The rear fuselage of a drone ends in a shell that carries the pusher motor. Datum: centre of the motor's mounting face; distances run forward.

- At 300 mm it bonds to a bulkhead, 223 mm wide, from 75 below to 78 above the axis. At the motor it is about 125 wide, from 60 below to 49 above.
- Motor: 30 mm pilot, four M4 on 50 mm; 250 N forward, 10 N m. Screws must stay tight. An 11 mm lead passes 39 below. Inside the motor wall, a 3 mm aluminium plate, 64 mm across, lies under the screw heads.
- Two 12/10 mm carbon tubes, 42 each side, end at 6 mm and take the thrust.
- Controller, 96 x 42 mm, below at 225; screws 80 apart, three leads.
- Lid hooks, 10 x 20 mm, 36 each side at 178, slide 8 mm forward.
- Side skins bond at 40 to 90.
- Cooling-air outlet: 50 cm² or more.
- 24 a year.

So many interfaces on one tapered shell favour printing: PA12 makes it in one piece, 300 mm long, without a mould.

The shell is 1.6 mm thick and the motor wall 6 mm. The wall's four 7.3 mm holes take metal sleeves, so the screws clamp metal and stay tight when nylon creeps. The aluminium plate must go in with them: it holds the wall to the motor, as the 7 mm screw heads alone would pass through the holes. Thrust presses the wall against the ends of the carbon tubes: 250 N on two rings of 35 mm² is 3.6 MPa. Bosses of 17 mm diameter guide the tubes over 24 mm.

At the front, an inward rim gives the bulkhead a gluing face. Raised lands on the flanks do the same for the side skins. A 3 mm pad under the shell carries the controller, with two screw bosses and three lead holes. The air leaves through a 60 x 110 mm opening below. Each hook pocket is 30 mm long: 20 for the hook, 8 for its slide and 2 for clearance.

The model, in CadQuery:

```python
"""Tail cone. The centre of the motor's mounting face lies at (0, 730, 485); y runs aft and z up."""

import math
import cadquery as cq

BOND = 0.15
LEAD_R = 39
LEAD_HOLE = 14
SPIGOT_D = 30
MOTOR_PCD = 50
PUSHER_Y = 730
PUSHER_Z = 485
HOOD_WALL = 1.5
CROWN_Y, CROWN_Z, NOSE_RADIUS, BACK_RADIUS, BACK_SLOPE = -290, 618, 2700, 3500, 5.5
HOOD_ROWS = [(-1040, 86, 502, 146), (-915, 112, 531, 167), (-820, 124, 548, 178), (-670, 136, 570, 190), (-515, 144, 586, 199), (-290, 146, 598, 204),
             (-55, 130, 594, 196), (135, 104, 580, 172), (370, 72, 560, 130), (620, 42, 539, 90), (750, 27, 528, 74)]
HEM_Z, SIDE_BULGE = 430, 0.35
SPINE_D = 14
SPINE_SINK = 8
HOOK_AT = (36, 552)
HOOK = (10, 20)
LID_SLIDE = 8
RIM_Z, BELLY_DRAFT, BILGE = 450, 4, 45
HULL_ROWS = [(-1005, 496, 505), (-920, 459, 480), (-830, 424, RIM_Z), (-760, 392, RIM_Z), (-700, 371, RIM_Z), (-645, 368, RIM_Z), (-608, 338, RIM_Z), (-565, 305, RIM_Z),
             (100, 305, RIM_Z), (142, 338, RIM_Z), (180, 368, RIM_Z), (240, 371, RIM_Z), (330, 392, RIM_Z), (430, 410, RIM_Z), (730, 425, 462)]
BELLY_Y = (-830, 430)
CONE_WALL = 1.6
CONE_END = 6
CONE_OUTLET = (645, 60, 110)
CONE_LAND_Y, CONE_LAND_Z = (640, 690), (468, 494)  # a land on each flank of the tail cone, to which the end of the side is bonded
FIREWALL_SLEEVE = (7, 4.3, CONE_END)  # the motor's screws clamp these, and not the nylon
LONGERON_X, LONGERON_D = 42, 12
UNITS = {"Flight controller": (90, 50, 30, 70), "Regulator": (62, 42, 20, 46), "Battery monitor": (62, 42, 16, 46), "Radio": (62, 40, 16, 46), "Satellite receiver": (54, 44, 22, 40), "Rangefinder": (34, 26, 24, 20),
         "Contactor": (56, 50, 46, 40), "Arming socket": (96, 46, 44, 83), "Rectifier": (130, 70, 30, 70), "Engine controller": (110, 64, 26, 90), "Pusher controller": (96, 42, 22, 80),
         "Fuel pump": (66, 26, 30, 44)}
RECTIFIER_SCREW_X = (-22, 22)
CONTROLLER_Y, CONTROLLER_PAD, CONTROLLER_LEADS = 505, 3, {"supply": (-20, 0, 13), "signal": (0, -10, 5), "phases": (20, 0, 13)}  # under the tail cone; place and diameter of each lead's hole
PUSHER_LEAD_Z = PUSHER_Z - LEAD_R


def sin(degrees):
    return math.sin(math.radians(degrees))


def cos(degrees):
    return math.cos(math.radians(degrees))


def tan(degrees):
    return math.tan(math.radians(degrees))


def spaced(first, last, count):
    return [first + (last - first) * k / (count - 1) for k in range(count)]


def ring_of(diameter, count=4, start=45):
    return [(diameter / 2 * cos(start + 360 * k / count), diameter / 2 * sin(start + 360 * k / count)) for k in range(count)]


def faired(rows, t):
    """The row at t, on curves that pass through the given rows and never overshoot them."""
    rates = [[(v - u) / (b[0] - a[0]) for u, v in zip(a, b)] for a, b in zip(rows, rows[1:])]
    slopes = [rates[0], *([2 * p * q / (p + q) if p * q > 0 else 0 for p, q in zip(a, b)] for a, b in zip(rates, rates[1:])), rates[-1]]
    k = sum(row[0] < t for row in rows[1:-1])
    h = rows[k + 1][0] - rows[k][0]
    s = (t - rows[k][0]) / h
    return [(1 + 2 * s) * (1 - s) ** 2 * a + s * (1 - s) ** 2 * h * p + s * s * (3 - 2 * s) * b + s * s * (s - 1) * h * q
            for a, b, p, q in zip(rows[k], rows[k + 1], slopes[k], slopes[k + 1])]


def outline(*runs):
    """A closed wire through runs of points: one is a corner, three are an arc, more are a spline; lines join the runs."""
    runs = [[cq.Vector(p) for p in run] if isinstance(run, list) else [cq.Vector(run)] for run in runs]
    edges = []
    for run, following in zip(runs, runs[1:] + runs[:1]):
        if len(run) == 3:
            edges.append(cq.Edge.makeThreePointArc(*run))
        elif len(run) > 3:
            edges.append(cq.Edge.makeSpline(run, parameters=list(range(len(run)))))
        if (run[-1] - following[0]).Length > 1e-6:
            edges.append(cq.Edge.makeLine(run[-1], following[0]))
    return cq.Wire.assembleEdges(edges)


def mirrored(runs):
    """The runs of the other half of a section, in the order that closes it."""
    flip = lambda p: (-p[0], *tuple(p)[1:])
    return [[flip(p) for p in run[::-1]] if isinstance(run, list) else flip(run) for run in runs[::-1]]


def prism(wire, along):
    return cq.Solid.extrudeLinear(wire, [], cq.Vector(along))


def rod(diameter, start, end):
    start, end = cq.Vector(start), cq.Vector(end)
    return cq.Solid.makeCylinder(diameter / 2, (end - start).Length, start, end - start)


def other_hand(part):
    return part.mirror("YZ")


def roof_z(y):
    """The height of the roof on the centre line: two arcs and a straight back."""
    run, knee = y - CROWN_Y, BACK_RADIUS * sin(BACK_SLOPE)
    if run > knee:
        return CROWN_Z - BACK_RADIUS * (1 - cos(BACK_SLOPE)) - (run - knee) * tan(BACK_SLOPE)
    radius = NOSE_RADIUS if run < 0 else BACK_RADIUS
    return CROWN_Z - radius + math.sqrt(radius**2 - run**2)


def cover_z(x, y):
    _, shoulder_x, shoulder_z, _ = faired(HOOD_ROWS, y)
    return roof_z(y) + (shoulder_z - roof_z(y)) * abs(x) / shoulder_x


def side_x(y, z, inset=0.0):
    """The half width of the hood, or of a face that lies so far inside it."""
    _, shoulder_x, shoulder_z, hem_x = faired(HOOD_ROWS, y)
    t = (shoulder_z - z) / (shoulder_z - HEM_Z)
    lean = (hem_x - shoulder_x) / (shoulder_z - HEM_Z) * (1 + SIDE_BULGE * (1 - 2 * t))
    return shoulder_x + (hem_x - shoulder_x) * (t + SIDE_BULGE * t * (1 - t)) - inset * math.hypot(1, lean)


def hull_half(y, inset=0.0):
    """The bilge and the rim of the belly at y, so far inside its outer face."""
    _, keel, rim = faired(HULL_ROWS, y)
    ramp = faired(HULL_ROWS, y + 0.5)[1] - faired(HULL_ROWS, y - 0.5)[1]
    radius = BILGE * math.tanh((rim - keel) / BILGE * 0.7)
    centre_x = side_x(y, rim, HOOD_WALL + 0.6) - (rim - keel - radius) * tan(BELLY_DRAFT) - radius / cos(BELLY_DRAFT)
    centre_z, radius = keel + radius + inset * (math.hypot(1, ramp) - 1), radius - inset
    bilge = [(centre_x + radius * sin(a), y, centre_z - radius * cos(a)) for a in spaced(0, 90 - BELLY_DRAFT, 7)]
    return [bilge, (bilge[-1][0] + (rim - bilge[-1][2]) * tan(BELLY_DRAFT), y, rim)]


def cone_section(y, inset=0.0):
    shoulder_z = faired(HOOD_ROWS, y)[2] - HOOD_WALL - 0.5 - inset
    half = [*hull_half(y, inset), (side_x(y, shoulder_z, HOOD_WALL + 0.4 + inset), y, shoulder_z)]
    return outline(*half, (0, y, roof_z(y) - HOOD_WALL - 0.4 - inset), *mirrored(half))


def spine_point(y):
    slope = roof_z(y + 0.5) - roof_z(y - 0.5)
    return cq.Vector(0, y, roof_z(y)) - cq.Vector(0, -slope, 1).normalized() * SPINE_SINK


def controller_place():
    """On the pad under the tail cone, with z pointing down and x aft."""
    keel = lambda y: faired(HULL_ROWS, y)[1]
    slope = keel(CONTROLLER_Y + 0.5) - keel(CONTROLLER_Y - 0.5)
    return cq.Plane(origin=(0, CONTROLLER_Y, keel(CONTROLLER_Y) - 1), xDir=(0, 1, slope), normal=(0, slope, -1))


def unit_screws(name, x=0, y=0):
    return [(x + way * UNITS[name][3] / 2, y + across) for way in (-1, 1) for across in (RECTIFIER_SCREW_X if name == "Rectifier" else (0,))]


front, end, pad = BELLY_Y[1], PUSHER_Y, controller_place()
body = cq.Solid.makeLoft([cone_section(y) for y in spaced(front, end, 7)])
room = cq.Solid.makeLoft([cone_section(y, CONE_WALL) for y in spaced(front + 3, end - CONE_END, 7)])
mouth = prism(cone_section(front, 9), (0, 4, 0))
ridge = rod(SPINE_D, spine_point(front + 2), spine_point(end - 1))
bosses = [rod(LONGERON_D + 5, (x, end - 30, PUSHER_Z), (x, end - 1, PUSHER_Z)) for x in (-LONGERON_X, LONGERON_X)]
sockets = [rod(LONGERON_D + 0.3, (x, end - 31, PUSHER_Z), (x, end - CONE_END, PUSHER_Z)) for x in (-LONGERON_X, LONGERON_X)]
land_face = lambda y, inset: [(side_x(y, z, HOOD_WALL + inset), y, z) for z in spaced(*CONE_LAND_Z, 3)]
land = cq.Solid.makeLoft([outline(land_face(y, BOND), land_face(y, 3 * CONE_WALL)[::-1]) for y in spaced(*CONE_LAND_Y, 3)])

cone = cq.Workplane(obj=body).union(ridge).union(land).union(other_hand(land)).cut(room).cut(mouth)
for boss in bosses:
    cone = cone.union(boss)
for socket in sockets:
    cone = cone.cut(socket)

end_holes = (
    cq.Workplane("XZ", origin=(0, end, PUSHER_Z))
    .circle(SPIGOT_D / 2 + 0.15)
    .pushPoints(ring_of(MOTOR_PCD))
    .circle(FIREWALL_SLEEVE[0] / 2 + BOND)
    .pushPoints([(0, -LEAD_R)])
    .circle(LEAD_HOLE / 2 + 0.5)
    .pushPoints([(-32, -38), (32, -38)])
    .circle(6)
    .extrude(CONE_END + 1)
)
outlet = (
    cq.Workplane("XY", origin=(0, CONE_OUTLET[0], 0))
    .rect(*CONE_OUTLET[1:])
    .extrude(PUSHER_LEAD_Z)
    .edges("|Z")
    .fillet(20)
)
hook_slots = (
    cq.Workplane("XY", origin=(0, HOOK_AT[1] + 0.5 - (LID_SLIDE + 1) / 2, cover_z(*HOOK_AT) - 7))
    .pushPoints([(-HOOK_AT[0], 0), (HOOK_AT[0], 0)])
    .rect(HOOK[0] + 3, HOOK[1] + LID_SLIDE + 2)
    .extrude(10)
    .edges("|Z")
    .fillet(1)
)
cone = cone.cut(end_holes).cut(outlet).cut(hook_slots)

screws = unit_screws("Pusher controller")
cone = (
    cone.union(cq.Workplane(pad).rect(*UNITS["Pusher controller"][:2]).extrude(-CONTROLLER_PAD))
    .union(cq.Workplane(pad).pushPoints(screws).circle(4.5).extrude(-9))
    .cut(cq.Workplane(pad).pushPoints(screws).circle(2).extrude(-7.5))
)
for x, y, diameter in CONTROLLER_LEADS.values():
    cone = cone.cut(cq.Workplane(pad).center(x, y).circle(diameter / 2).extrude(-2 * CONTROLLER_PAD))

result = cone
```
